- One gear, used three times in a four-stage reduction: a large toothed part is driven, a small one drives the next stage.
- Meshes: driven by 14 teeth (shift +0.4), drives 30 teeth (shift -0.4); module 0.25, 20°, both at 5.5 mm centres.
- It turns freely on a fixed 2.02 mm pin, 5.5 mm from the axis of a 19.2 mm housing bore.
- Two of them share one pin between walls 9.4 mm apart. Heights from the rear wall: the motor's pinion ends at 1.6 mm; the output wheel lies from 6.95 to 9.25 mm.
- The third runs on a second pin, 5.5 mm from the first, raised 1.9 mm by a spacer.
- Worst tooth load: 10.7 N rated on the last small gear, 12.5 times that at a rare stall.
- Up to 8,000 rpm, greased, both directions.
- 900,000 a year.

Making all three alike means one mould, so the piece must suit every position. Two in 9.4 mm set the length: 4.5 mm each, with 0.4 mm of float between them.

From the rear come a 0.2 mm hub, a 1.3 mm wheel of 30 teeth and a 3.0 mm pinion of 14. The 2.7 mm hub keeps the wheel's face off whatever it runs against. The long pinion reaches across the wide output wheel. The wheel's tip radius is 3.9 mm, which leaves 0.2 mm to the housing.

The pinion runs straight into the wheel, so a hob would have no run-out. I mould the gear in one from 42CrMo4 powder, sinter it and harden it against the stall load. Its blackened surface holds grease.

The bore is 2.07 mm, 0.05 mm over the pin, and is reamed before hardening. It leaves 0.5 mm of wall under the pinion's tooth roots.

The part in FreeCAD (millimetres):

```python
"""Compound gear."""

from math import acos, asin, cos, pi, radians, sin, sqrt, tan

import FreeCAD as App
import Part
from FreeCAD import Vector

PIN_PLAY = 0.05
PRESS = 0.02
MODULE, PRESSURE_ANGLE, PINION_TEETH, WHEEL_TEETH, SHIFT, BACKLASH, TOOTH_ROOT_R = 0.25, 20, 14, 30, 0.4, 0.02, 0.1
PIN_D = 2
PIN_BORE = PIN_D + PRESS + PIN_PLAY
GEAR_L, WHEEL_W, GEAR_HUB_D, GEAR_HUB_H = 4.5, 1.3, 2.7, 0.2


def tip_diameter(teeth, shift):
    return MODULE * (teeth + 2 + 2 * shift)


def polar(r, angle):
    return Vector(r * cos(angle), r * sin(angle), 0)


def gear_outline(teeth, shift, z):
    """Involute teeth, the first on +x."""
    pitch, tip, alpha = MODULE * teeth / 2, tip_diameter(teeth, shift) / 2, radians(PRESSURE_ANGLE)
    base, root = pitch * cos(alpha), tip - 2.25 * MODULE
    thickness = MODULE * (pi / 2 + 2 * shift * tan(alpha)) - BACKLASH

    def flank(r, side, middle):
        roll = acos(min(base / r, 1))
        angle = thickness / (2 * pitch) + tan(alpha) - alpha - tan(roll) + roll
        return polar(r, middle + side * angle)

    # the root fillet runs from the root circle to the radial foot of the flank
    foot = sqrt((root + TOOTH_ROOT_R) ** 2 - TOOTH_ROOT_R**2)
    half_foot = thickness / (2 * pitch) + tan(alpha) - alpha
    half_root = half_foot + asin(TOOTH_ROOT_R / (root + TOOTH_ROOT_R))
    step = 2 * pi / teeth

    def fillet_middle(side, middle):
        centre = polar(root + TOOTH_ROOT_R, middle + side * half_root)
        return centre + polar(TOOTH_ROOT_R, middle + side * ((half_foot + half_root) / 2 - 3 * pi / 4))

    curves = []
    for i in range(teeth):
        a = i * step
        b = a + step
        curves += [
            Part.LineSegment(polar(foot, a - half_foot), flank(base, -1, a)),
            Part.Arc(flank(base, -1, a), flank((base + tip) / 2, -1, a), flank(tip, -1, a)),
            Part.Arc(flank(tip, -1, a), polar(tip, a), flank(tip, 1, a)),
            Part.Arc(flank(tip, 1, a), flank((base + tip) / 2, 1, a), flank(base, 1, a)),
            Part.LineSegment(flank(base, 1, a), polar(foot, a + half_foot)),
            Part.Arc(polar(foot, a + half_foot), fillet_middle(1, a), polar(root, a + half_root)),
            Part.Arc(polar(root, a + half_root), polar(root, a + step / 2), polar(root, b - half_root)),
            Part.Arc(polar(root, b - half_root), fillet_middle(-1, b), polar(foot, b - half_foot)),
        ]
    wire = Part.Wire([curve.toShape() for curve in curves])
    return Part.Face(wire).translated(Vector(0, 0, z))


def compound_gear_blank():
    hub = Part.makeCylinder(GEAR_HUB_D / 2, GEAR_HUB_H)
    wheel = gear_outline(WHEEL_TEETH, -SHIFT, GEAR_HUB_H).extrude(Vector(0, 0, WHEEL_W))
    pinion = gear_outline(PINION_TEETH, SHIFT, GEAR_HUB_H + WHEEL_W).extrude(
        Vector(0, 0, GEAR_L - GEAR_HUB_H - WHEEL_W)
    )
    return hub.fuse(wheel).fuse(pinion)


result = compound_gear_blank().cut(Part.makeCylinder(PIN_BORE / 2, GEAR_L))
Part.show(result)
```
